Job: carry the flight board of a small drone above its cell, and stop the cell sliding forward. Datum: ground and aircraft's centre, nose at -y, mm.

- Hull: 22.6 wide inside; side ribs end at z 12.7; bosses at (±8.5, ±29.5), 3.1 across, end at z 13.7, bored for 1.4 screws.
- Board: 21 x 63 x 0.8, underside z 14.7; 1.6 holes over the bosses and at (4.2, ±29.5). A switch at its centre is pressed with up to 11 N.
- Cell: 20 wide, 13 g, z 2.7 to 11.7, front end at y -9.7, wanting 0.5 of play. Its plug and socket, 6.5 wide, run forward to y -18.7; two 1.2 wires drop to them from (±1, -20).
- A 12 mm square foam at (0, 9.5) lies between board and cell.
- Door: hinge pins, top z 4.0, lie in open slots at y -23.8, x ±10.1 to ±11.1, and must not lift out. The hinge's barrel between them rises to z 4.7. Two upstands, within x ±8.4 to ±11.5, run back from it beside the plug and the cell, and rise to z 5.5; the hull's walls are let in to clear them.

The drone falls 1 m, nose first at worst. We build 200,000 a year.

One ABS moulding can do all these jobs, which saves a separate cell stop and hinge clips.

A 1 mm plate lies on the hull's ribs at z 12.7. Its holes fit over the bosses, and thin pads above them are clamped between boss and board, so the board's own screws hold the tray too. The pads set the board at z 14.7. Two 1.4 mm pins locate it, rails support its edges, and a 2 mm stud backs the switch.

A box hangs from the plate round the plug and wires. Its rear wall, 1.2 mm thick at its root, stands at y -10.2 and stops the cell by its corners; the middle is open for the plug. The box's front corners reach down to z 4.2 as feet, 0.2 mm above the hinge pins, so the pins turn but can't lift out.

Windows in the plate pass the foam and the wires. The box's corners are rounded inside and out, to keep the wall even and ease the bend under a blow.

CAD program (build123d, mm):

```python
"""Cell tray."""

import math
from functools import cache
from build123d import *

SIZE = 130
BLEND_R = 0.8
WALL = 1.1
FINE = 0.6
FIT = 0.2
UPPER_BOSS_D = 3.4
CLEAR_D = 1.6
LEAD = 0.3
HINGE_Y = -23.8
HINGE_Z = 3
HINGE_R = 1.7
HINGE_PIN_D = 2
KNUCKLE_X = 10.1
FLANGE_TOP = 5.5
CELL_Y = 8.8
CELL_ROOM, CELL_STOP_X = 38, 5.2
TRAY_Z, TRAY_T, TRAY_HALF, TRAY_WALL_Y, TRAY_WINDOW = 12.7, 1, 11.15, -24.9, (3, 24)
TRAY_FILLET = TRAY_T / 2  # in the corners of the box round the pigtail
PAD_W = 12
BOARD_W = 21
BOARD_T = 0.8
BOARD_Z = 14.7
BOARD_SCREW, BOARD_PIN_X, BOARD_PIN_D = (8.5, 29.5), 4.2, 1.4  # four screws draw board and tray down onto the hull's bosses
BOARD_TOP, TRAY_ROOF, TRAY_END = BOARD_Z + BOARD_T, TRAY_Z + TRAY_T, BOARD_SCREW[1] + TRAY_HALF - BOARD_SCREW[0]
POWER_W = 5.9
POWER_T = 3.6
PIGTAIL_Y = -20
HALF = SIZE / 2
FOUR = [(-1, -1), (1, -1), (1, 1), (-1, 1)]
BOARD_PINS = [(BOARD_PIN_X, way * BOARD_SCREW[1]) for way in (-1, 1)]


def slope(angle):
    return math.tan(math.radians(angle))


def four(x, y, z=0):
    """A place in each quarter of the plan."""
    return [(sx * x, sy * y, z) for sx, sy in FOUR]


def block(x0, x1, y0, y1, root, tip, draft=FINE, end_draft=None):
    """A rib or pocket of that plan at height root, drawn in toward height tip (in y by end_draft, if that differs)."""
    dx, dy = (2 * abs(tip - root) * slope(a) for a in (draft, draft if end_draft is None else end_draft))
    with BuildPart() as rib:
        for z, width, length in ((root, x1 - x0, y1 - y0), (tip, x1 - x0 - dx, y1 - y0 - dy)):
            with BuildSketch(Plane.XY.offset(z)), Locations(((x0 + x1) / 2, (y0 + y1) / 2)):
                Rectangle(width, length)
        loft(ruled=True)
    return rib.part


def peg(d, root, tip, draft=FINE, lead=0, flare=0):
    """A boss or bore about z, d across at height root and drawn in toward tip; lead chamfers its tip, flare its root."""
    way, r0 = math.copysign(1, tip - root), d / 2
    r1 = r0 - abs(tip - root) * slope(draft)
    start = [(r0 + flare, root), (r0, root + way * flare)] if flare else [(r0, root)]
    end = [(r1, tip - way * lead), (r1 - lead, tip)] if lead else [(r1, tip)]
    return turned([(0, root), *start, *end, (0, tip)])


def turned(profile):
    """A profile of (radius, z) revolved about z."""
    with BuildPart() as body:
        with BuildSketch(Plane.XZ):
            Polygon(*profile, align=None)
        revolve(axis=Axis.Z)
    return body.part


def blend(plane, u, z, along, up, start, end, r=BLEND_R):
    """Rounds the corner at (u, z) between a wall and the roof; along and up point into the open."""
    with BuildPart() as web:
        with BuildSketch(plane.offset(start)):
            with Locations((u + along * (r - 0.5) / 2, z + up * (r - 0.5) / 2)):
                Rectangle(r + 0.3, r + 0.3)
            with Locations((u + along * r, z + up * r)):
                Circle(r, mode=Mode.SUBTRACT)
        extrude(amount=end - start, dir=plane.z_dir)
    return web.part


def pigtail_box():
    """Hangs from the tray's roof. Its rear wall, open in the middle, stops the cell; its front corners are feet that keep the door's pins in their knuckles."""
    front, stop, foot = TRAY_WALL_Y, CELL_Y - CELL_ROOM / 2, HINGE_Z + HINGE_PIN_D / 2 + FIT
    with BuildPart() as box:
        add(block(-TRAY_HALF, TRAY_HALF, front, stop, TRAY_Z, foot))
        fillet(box.edges().group_by(Axis.Z)[1], TRAY_FILLET + TRAY_T)
        with BuildPart(mode=Mode.SUBTRACT) as room:
            add(block(-KNUCKLE_X, KNUCKLE_X, front + WALL, stop - WALL - 0.1, TRAY_Z, foot, -FINE))
            fillet([e for e in room.edges() if e.center().Z > foot + 1], TRAY_FILLET)
        # the roof runs on before and behind the box
        straight = TRAY_HALF - TRAY_FILLET - TRAY_T
        for y, along in ((front + 0.01, -1), (stop - 0.01, 1)):
            add(blend(Plane.YZ, y, TRAY_Z, along, -1, -straight, straight, TRAY_FILLET))
        add(block(-CELL_STOP_X, CELL_STOP_X, stop - 3, stop + 3, TRAY_Z, foot, -FINE), mode=Mode.SUBTRACT)
        # room for the door's upstands and its hinge
        add(block(-HALF, HALF, HINGE_Y + 1.4, 0, foot, FLANGE_TOP + FIT), mode=Mode.SUBTRACT)
        add(block(-KNUCKLE_X, KNUCKLE_X, -HALF, 0, foot, HINGE_Z + HINGE_R + 0.5), mode=Mode.SUBTRACT)
    return box.part


@cache
def make_cell_tray():
    ear_r, edge = TRAY_HALF - BOARD_SCREW[0], BOARD_W / 2
    with BuildPart() as tray:
        with BuildSketch(Plane.XY.offset(TRAY_Z)):
            RectangleRounded(2 * TRAY_HALF, 2 * TRAY_END, ear_r)
            # windows for the cell's pad and the pigtail, and holes that fit over the hull's bosses
            with Locations((0, sum(TRAY_WINDOW) / 2)):
                RectangleRounded(PAD_W + 1, TRAY_WINDOW[1] - TRAY_WINDOW[0], 1.5, mode=Mode.SUBTRACT)
            with Locations((0, PIGTAIL_Y + 0.8)):
                RectangleRounded(POWER_W + 2, POWER_T + 2, 1, mode=Mode.SUBTRACT)
            with Locations(*four(*BOARD_SCREW)):
                Circle((UPPER_BOSS_D - 0.05) / 2, mode=Mode.SUBTRACT)
        extrude(amount=TRAY_T)
        add(pigtail_box())
        with BuildPart():
            # rail under the flight board's edge
            add(block(edge - 1, edge, -BOARD_SCREW[1] + 2.1, BOARD_SCREW[1] - 2.1, TRAY_ROOF, BOARD_Z, 0))
            mirror(about=Plane.YZ)
        # pads that the screws clamp between the board and the bosses
        with Locations(*four(*BOARD_SCREW)):
            add(peg(2 * ear_r - 0.1, TRAY_ROOF, BOARD_Z, 0))
            add(peg(CLEAR_D, TRAY_ROOF, BOARD_Z, 0), mode=Mode.SUBTRACT)
        # pins that locate the board, and a stud under the switch
        with Locations(*BOARD_PINS):
            add(peg(BOARD_PIN_D, TRAY_ROOF, BOARD_TOP + 0.7, 0, lead=LEAD))
        add(peg(2, TRAY_ROOF, BOARD_Z, 0))
    return tray.part


result = make_cell_tray()
```
